The electronics of an underwater crawler live in a round housing, and this part is its wall. It slides off for service, so its seals must survive being pushed on again and again.

Requirements:
- Outside pressure 1 MPa (100 m), fresh and salt water.
- A flange closes each end. Their shoulders stand 280 mm apart, and their plugs are 102.8 mm in diameter and 24 long.
- Each plug carries two O-rings of 3 mm cord in grooves of 98.2 mm floor diameter, 7 and 13.5 mm in from the shoulder. Fitted, they measure 104.2 mm outside.
- A contact spring, 19 mm in, earths the wall; its groove floor is 99.8 mm and its coil 2 mm.
- The contents reach 50.3 mm from the axis.
- Brackets around the outside leave an opening of 112 mm.
- 40 a year.

A plain cylinder carries outside pressure far better than flat walls, and turning gives the round, smooth seats that O-rings need. The material is 6061-T6, anodised except for a bare band under each contact spring.

The tube is 110 mm outside, 102 inside and 280 long. A long tube with this 4 mm wall buckles at about 2 × 69,000 / 0.89 × (4 / 106)³ = 8.3 MPa, eight times the load.

Each end is bored to 103 mm for a depth of 26, so that only these lands need a fine finish. There the wall is 3.5 mm and the hoop stress 1 × 110 / 7 = 16 MPa. The gap over the groove floor is 2.4 mm, which squeezes the 3 mm cord by a fifth.

The mouth opens to 106 mm over a 4 mm ramp. That is wider than the fitted O-rings, so they enter freely and are squeezed gradually instead of being cut by an edge.

CAD program (build123d, mm):

```python
"""Pressure tube."""

from build123d import *

TUBE_D = 110
TUBE_BORE = 102
TUBE_LENGTH = 280
TUBE_LAND, TUBE_LAND_DEPTH = 103, 26
TUBE_MOUTH = (106, 4)  # diameter, length of the ramp: wider than the fitted O-rings


def half_section(points):
    """The section of a round piece from (diameter, z) corners."""
    with BuildSketch(Plane.XZ) as section:
        with BuildLine():
            Polyline(*[(d / 2, z) for d, z in points], close=True)
        make_face()
    return section.sketch


def tube_section(outside, bore, land, land_depth, lead_in, length):
    """A tube with a seal land at each end; lead_in runs from the land to the end face."""
    mouth = [(bore, land_depth + 0.5), (land, land_depth), *lead_in, (outside - 0.6, 0), (outside, 0.3)]
    return mouth + [(d, length - z) for d, z in reversed(mouth)]


TUBE_SECTION = tube_section(TUBE_D, TUBE_BORE, TUBE_LAND, TUBE_LAND_DEPTH, [(TUBE_LAND, TUBE_MOUTH[1]), (TUBE_MOUTH[0], 0)], TUBE_LENGTH)

with BuildPart() as tube:
    revolve(half_section(TUBE_SECTION), Axis.Z)

result = tube.part
```
